On a hydraulic lifting deck, an M20 screw in the end of each piston rod holds a keeper plate down on two disc springs, and these keep the rod's ball joint shut. A spacer is needed round the screw, so that tightening it doesn't crush the springs.

- It stands on the rod's end and stops the keeper's lower face, nominally 59.3 mm higher.
- The screw is tightened to 200 N m.
- It passes through a 28 mm bore at its narrowest.
- The springs should give 16.6 kN. Together they are compressed by 1.9 mm to do so.
- The deck pad under the springs varies in thickness from one to the next.
- Greasy surroundings, indoors. 80 a year.

200 N m on an M20 screw pulls with about 200/(0.2 x 0.02) = 50 kN. The spacer has to stand that between a 20 mm screw and a 28 mm bore. A standard tube of 26.9 x 2.6 mm fits, with about 0.5 mm of clearance outside and 0.85 inside. Its section is 199 mm², so even if it took the whole 50 kN the stress would be 252 MPa. S355 stands that; ordinary mild steel would be past its yield point.

Length is what matters. The springs change by roughly 16.6/1.9 = 9 kN per millimetre, so a pad half a millimetre thick or thin would shift the preload by more than 4 kN. The tube is therefore sawn, then ground on both ends to suit its own pad. Grinding also makes the ends square, which spreads the load round the thin wall. Zinc plating keeps rust off.

CAD program (build123d, mm):

```python
"""Keeper sleeve."""

from build123d import *

PAD_Z = 675
PAD_T = 25
PISTON_Z = 353
ROD_L = 290
KEEPER_PILOT = 7
KEEPER_TUBE = (26.9, 2.6)
KEEPER_SPRING_H = 9.3
KEEPER_Z = PAD_Z + PAD_T + KEEPER_SPRING_H
UP = (Align.CENTER, Align.CENTER, Align.MIN)


def plain_ring(bore, diameter, height):
    with BuildPart() as ring:
        Cylinder(diameter / 2, height, align=UP)
        Hole(bore / 2)
    return ring.part


diameter, wall = KEEPER_TUBE

result = plain_ring(diameter - 2 * wall, diameter, KEEPER_Z - KEEPER_PILOT - PISTON_Z - ROD_L)
```
